This is the turning outer body of a wheel hub with a motor and planetary gear inside; 80 are needed a year. All positions are along the wheel axis, from the suspension arm's face outward. At 14 mm an inner cover closes it, with a 106 mm spigot and six M4 screws on a 116 mm circle. The motor's 99 mm rotor turns inside, up to 65 mm. A ring gear, 105 mm across, lies from 76 to 88 mm and has six M4 threads on a 96 mm circle. A 12 x 32 x 10 mm ball bearing on the fixed axle starts at 112 mm, and the axle ends at 122. The wheel rim slides on from outside: it has a 124 mm bore and bears at 116 mm on a web with six M5 holes on a 100 mm circle. It has no flange at its inner end, so this part must hold the tyre's inner bead there, at 20 mm, with a flange 140 mm across. The wheel brings 36 N m at peak and 440 N in a hard knock. It runs in mud and water.

The outer end is closed by a boss over the axle's end, so the shell needs no shaft seal there. The boss is 44 mm across and holds the bearing in a P7 seat, since a ring that turns under its load would creep in a loose fit.

The barrel is 112 mm outside and 3 mm thick round the motor. Beyond the ring gear it thickens to 12 mm, which gives the six M5 wheel threads 14 mm of depth and lets the gear's screws pass through from outside, their heads sunk below the rim's face. The rim only lies metal to metal over these six 4.5 mm holes, and along dry screws water would creep past the gear's seat into the hub. So each screw goes in with flange sealant under its head. What squeezes out is wiped off, so that the rim still bears on metal, and a screw that has been out gets fresh sealant. At the inner end a 123.9 mm spigot centres the rim and gives the cover's M4 threads their length.

Cover, gear and bearing must share one axis. The outside is turned first on the solid slug of 6061-T6; gripped by that in long jaws, the shell then gets all its inner seats in one chucking. It is anodised.

CAD program (OpenSCAD, mm):

```openscad
// Hub shell.

$fn = 96;

RIM_FLANGE_D = 140;
HUB_D = 112;
HUB_BORE = 106;
HUB_PCD = 116;
HUB_FLANGE_Z = 14;
HUB_RIM_Z = 20;
GEAR_Z = 76;
GEAR_W = 12;
OUTER_BEARING_Z = 112;
RING_GEAR_D = 105;
RING_GEAR_PCD = 96;
RIM_BORE = 124;
RIM_PCD = 100;
HUB_END = OUTER_BEARING_Z + 4;
P7 = -0.025;
eps = 0.01;

HUB_FLOOR_Z = OUTER_BEARING_Z + 11.5;

// (diameter, z) corners; a third number chamfers that corner.
HUB_SHELL = [
    [HUB_BORE, HUB_FLANGE_Z, 0.8],
    [RIM_FLANGE_D, HUB_FLANGE_Z, 1],
    [RIM_FLANGE_D, HUB_RIM_Z],
    [RIM_BORE - 0.1, HUB_RIM_Z],
    [RIM_BORE - 0.1, HUB_RIM_Z + 10, 1],
    [HUB_D, HUB_RIM_Z + 10],
    [HUB_D, HUB_END, 1],
    [44, HUB_END],
    [44, HUB_FLOOR_Z + 3.5, 2],
    [0, HUB_FLOOR_Z + 3.5],
    [0, HUB_FLOOR_Z],
    [27, HUB_FLOOR_Z],
    [27, OUTER_BEARING_Z + 10.2],
    [32 + P7, OUTER_BEARING_Z + 10.2],
    [32 + P7, OUTER_BEARING_Z, 0.5],
    [85, OUTER_BEARING_Z],
    [85, OUTER_BEARING_Z - 4],
    [88, OUTER_BEARING_Z - 4],
    [88, GEAR_Z + GEAR_W],
    [RING_GEAR_D + 0.04, GEAR_Z + GEAR_W],
    [RING_GEAR_D + 0.04, GEAR_Z - 1],
    [HUB_BORE, GEAR_Z - 2]
];

function corner(p) = [p[0] / 2, p[1]];
function toward(a, b, length) = a + length * (b - a) / norm(b - a);

// The half section of a round piece.
function half_section(profile) = let (n = len(profile)) [
    for (i = [0 : n - 1])
        let (
            p = corner(profile[i]),
            before = corner(profile[(i + n - 1) % n]),
            after = corner(profile[(i + 1) % n]),
            size = profile[i][2]
        )
        each len(profile[i]) > 2
            ? [toward(p, before, size), toward(p, after, size)]
            : [p]
];

module turn(profile) {
    rotate_extrude($fn = 360)
        polygon(half_section(profile));
}

module circle_of(pcd, count, first = 0) {
    for (k = [0 : count - 1])
        rotate([0, 0, first + 360 * k / count])
            translate([pcd / 2, 0, 0])
                children();
}

// A round cutter between two heights.
module bore(d, bottom, top) {
    translate([0, 0, bottom])
        cylinder(d = d, h = top - bottom);
}

difference() {
    turn(HUB_SHELL);

    circle_of(HUB_PCD, 6)
        bore(4, HUB_FLANGE_Z - eps, HUB_FLANGE_Z + 13.5);

    circle_of(RIM_PCD, 6)
        bore(5, HUB_END - 14, HUB_END + eps);

    // the gear's screws get flange sealant under their heads
    circle_of(RING_GEAR_PCD, 6, 30) {
        bore(4.5, GEAR_Z + GEAR_W - eps, HUB_END + eps);
        bore(7.5, HUB_END - 4.5, HUB_END + eps);
    }
}
```
